- Job: in a tow robot's welded steel frame, hold the housing in which one suspension post slides.
- Datum: the post's axis. The frame's rail is a flat wall at x = +74 mm, a bulkhead one at y = +45 mm; the part joins both.
- The housing's 44 mm body passes through. Its flange hangs below on three M6 screws on a 66 mm circle, at 60°, 180° and 300°, with 17 mm washers on top. Between flange and plate, each screw has a peel washer, 17 mm wide and 2 mm thick.
- The frame may be 1.5 mm off in any direction; the housing must still be set true.
- Loads: 300 N upward from the spring, with 270 N sideways at the floor, 153 mm below (41 N m).
- For service, an M10 jack screw presses down at x = 10, y = −68 mm with 450 N.
- Dry indoor use; 240 a year.

The walls on two sides call for a flat plate welded along both, so I cut it by laser from 8 mm S235, which welds well to the frame.

The housing has to find its true place after welding. Its hole is therefore 47 mm and the screw holes are 9 mm, which lets it float 1.5 mm each way; the 17 mm washers still cover the holes. Float doesn't cure a plate that welding has tilted: for that the three peel washers are peeled until the housing stands upright. As nothing needs to line up afterwards, all holes are made before welding.

The jack screw stands outside the plate's main rectangle, so a lobe of 14 mm radius reaches under it and runs on to the rail. That lengthens the rail joint to 119 mm. If the bulkhead took nothing, the weakest section would run through the holes, 17 mm from the post's axis: 300 × 0.017 + 41 = 46 N m on 75 mm of plate, or 58 MPa.

The corner between rail and bulkhead is cut off by 8 mm, to clear the weld there. The free corner opposite is rounded to 45 mm.

The part in CadQuery (millimetres):

```python
"""Post shelf. About the post; its straight sides lie on rail and bulkhead. It is finished before welding: the housing floats in it."""

import cadquery as cq

WIDTH = 500
FLANK = WIDTH / 2
SKIN = 2
SHIM = 1
PLATE = 5
HEAVY = 8
RAIL_X = FLANK - SKIN - SHIM
INSIDE = RAIL_X - PLATE
BAY = 215  # half the length of a drive bay
POST_AT = (168, 170)
HOUSING_D = 44
HOUSING_PCD = 66
SHELF_R = 45
HOUSING_FLOAT = 1.5
JACK_AT = (178, 102)
JACK_R = 14

to_rail, to_bulkhead = INSIDE - POST_AT[0], BAY - POST_AT[1]
jack_x, jack_y = JACK_AT[0] - POST_AT[0], JACK_AT[1] - POST_AT[1]

# the jack screw bears on this lobe
lobe = (
    cq.Workplane("XY")
    .moveTo(to_rail, 0)
    .lineTo(to_rail, jack_y - JACK_R)
    .lineTo(jack_x, jack_y - JACK_R)
    .tangentArcPoint((jack_x - JACK_R, jack_y), relative=False)
    .lineTo(jack_x - JACK_R, 0)
    .close()
    .extrude(HEAVY)
)

shelf = (
    cq.Workplane("XY")
    .box(SHELF_R + to_rail, SHELF_R + to_bulkhead, HEAVY, centered=False)
    .translate((-SHELF_R, -SHELF_R, 0))
    .edges("|Z and <X and <Y")
    .fillet(SHELF_R)
    .edges("|Z and >X and >Y")
    .chamfer(8)
    .union(lobe)
    .faces(">Z")
    .workplane(origin=(0, 0, HEAVY))
    .hole(HOUSING_D + 2 * HOUSING_FLOAT)
    .polarArray(HOUSING_PCD / 2, 180, 360, 3)
    .hole(6 + 2 * HOUSING_FLOAT)
)

result = shelf
```
